- One arm of a quadcopter: it carries a motor at its outer end and is clamped at its root between two floor plates 8 mm apart.
- Datum: the motor's axis on the arm's top face, x outward along the arm.
- Motor: four M3 x 10 screws from below, on a 19 mm circle at 45 degrees to x, reaching 4 mm into the motor's feet. The shaft's end screw, with a 7 mm washer, must come out downward. The motor's bell is 33.2 mm across.
- Root: M3 screws at (-123.0, -2.2), (-143.5, -1.9) and (-137.3, 5.0).
- The root butts on a block whose flank runs through (-155.6, 6.0) and (-159.2, -7.7).
- Mirror-image arms lie on both sides of the root and must not touch it. The mirror lines run outward from (-155.0, 8.2) at 51.5 degrees to x and from (-159.5, -8.7) at -38.5 degrees.
- A motor plug 13 mm wide lies on top near x = -95, held by a tie round the arm.
- Loads: 27 N upward at the motor; 70 N sideways at the outer end.
- Outdoor use, crashes expected. 4,000 a year.

Bending at the root sizes this arm. I rout it from 8 mm phenolic laminate, which fills the space between the plates, and make it nearly 16 mm wide. That also gives the 13 mm plug a flat bed.

At the outermost root screw, thrust makes 27 x 123 = 3.3 N m. On (15.8 - 3.2) x 8² / 6 = 134 mm³ that is 25 MPa. The side knock gives about 40 MPa at the same hole. I keep both below 50 MPa.

Under the motor the arm is 6 mm thick, because a 10 mm screw must leave 4 mm for the feet. The underside ramps up to that pad between x = -31 and -17, where the bending moment is small. An 8 mm hole on the axis lets the shaft's screw and washer out.

The outer end reaches 24.5 mm past the axis, so an obstacle met end-on hits the arm before the motor. The root stops 0.1 mm short of the block. The top edges have a 0.8 mm chamfer.

CAD program (build123d, mm):

```python
"""Arm A. Rear left and front right."""

import math
from build123d import *

DIAGONAL, ROTOR_ANGLE, BEAM_ANGLE = 330, 40, 38.5
MOTOR_X = DIAGONAL / 2 * math.cos(math.radians(ROTOR_ANGLE))
MOTOR_Y = DIAGONAL / 2 * math.sin(math.radians(ROTOR_ANGLE))
CORNERS = [(1, -1), (-1, -1), (-1, 1), (1, 1)]  # signs of x and y for the motor's four screws
ARM_T = 8
PAD_T = 6
M3_CLEAR = 3.2
STACK = 30.5
ARM_BOLT = (31.5, 27.8)
MID_POST = (15.8, 24.5)
ARM_OUTLINE = [(-120, -6.8, 100), (-27, -8, 20), (-7.5, -14.5, 4), (0, -12.5, 8), (7.5, -14.5, 4), (24.5, -3.5, 2), (24.5, 3.5, 2),
               (7.5, 14.5, 4), (0, 12.5, 8), (-6, 14.3, 4), (-16, 7.5, 8), (-30, 8.6, 30), (-95, 8.7, 100)]
ARM_ROOT_INNER, ARM_ROOT_OUTER = (1, 18), (7.3, 1)  # in the aircraft's plan
ARM_RAMP = (-31, -17)
ARM_EDGE = 0.8
BLOCK_X, BLOCK_Y, BLOCK_PLAY = 7, 16, 0.1  # centre block
MOTOR_PCD, SHAFT_END_HOLE = 19, 8  # four M3 on a 19 mm circle, the standard of 28 mm motors
BELL_D = 33.2


def rounded(corners):
    """A polygon of (x, y, radius) corners."""
    turn = sum(a[0] * b[1] - a[1] * b[0] for a, b in zip(corners, corners[1:] + corners[:1]))
    with BuildSketch() as shape:
        Polygon(*[c[:2] for c in corners[::1 if turn > 0 else -1]], align=None)
        for radius in sorted({c[2] for c in corners} - {0}):
            fillet([v for v in shape.vertices() if any(r == radius and math.dist((x, y), (v.X, v.Y)) < 1e-4 for x, y, r in corners)], radius)
    return shape.sketch


def four(x, y):
    return [(sx * x, sy * y) for sx, sy in CORNERS]


def on_arm(x, y):
    """A point of the aircraft's plan, in the rear left arm's coordinates."""
    p = Vector(x - MOTOR_X, y - MOTOR_Y).rotate(Axis.Z, -BEAM_ANGLE)
    return p.X, p.Y


MOTOR_SCREWS = four(MOTOR_PCD / math.sqrt(8), MOTOR_PCD / math.sqrt(8))
ROOT_HOLES = [on_arm(STACK / 2, STACK / 2), on_arm(*ARM_BOLT), on_arm(*MID_POST)]
hand = 1

reach = 1 + BLOCK_PLAY * math.hypot(1 / BLOCK_X, 1 / BLOCK_Y)
end_inner = (ARM_ROOT_INNER[0], BLOCK_Y * (reach - ARM_ROOT_INNER[0] / BLOCK_X))
end_outer = (BLOCK_X * (reach - ARM_ROOT_OUTER[1] / BLOCK_Y), ARM_ROOT_OUTER[1])
root = [(*on_arm(*p), 1) for p in (ARM_ROOT_INNER, end_inner, end_outer)]
with BuildPart() as beam:
    extrude(rounded([(x, hand * y, r) for x, y, r in ARM_OUTLINE + root]), -ARM_T)
    chamfer(beam.faces().sort_by(Axis.Z)[-1].edges(), ARM_EDGE)
    with BuildSketch(Plane.XZ):
        Polygon((ARM_RAMP[0], -ARM_T), (BELL_D, -ARM_T), (BELL_D, -PAD_T), (ARM_RAMP[1], -PAD_T), align=None)
    extrude(amount=BELL_D, both=True, mode=Mode.SUBTRACT)
    with Locations(*MOTOR_SCREWS, *[(x, hand * y) for x, y in ROOT_HOLES]):
        Hole(M3_CLEAR / 2)
    Hole(SHAFT_END_HOLE / 2)

result = beam.part
```
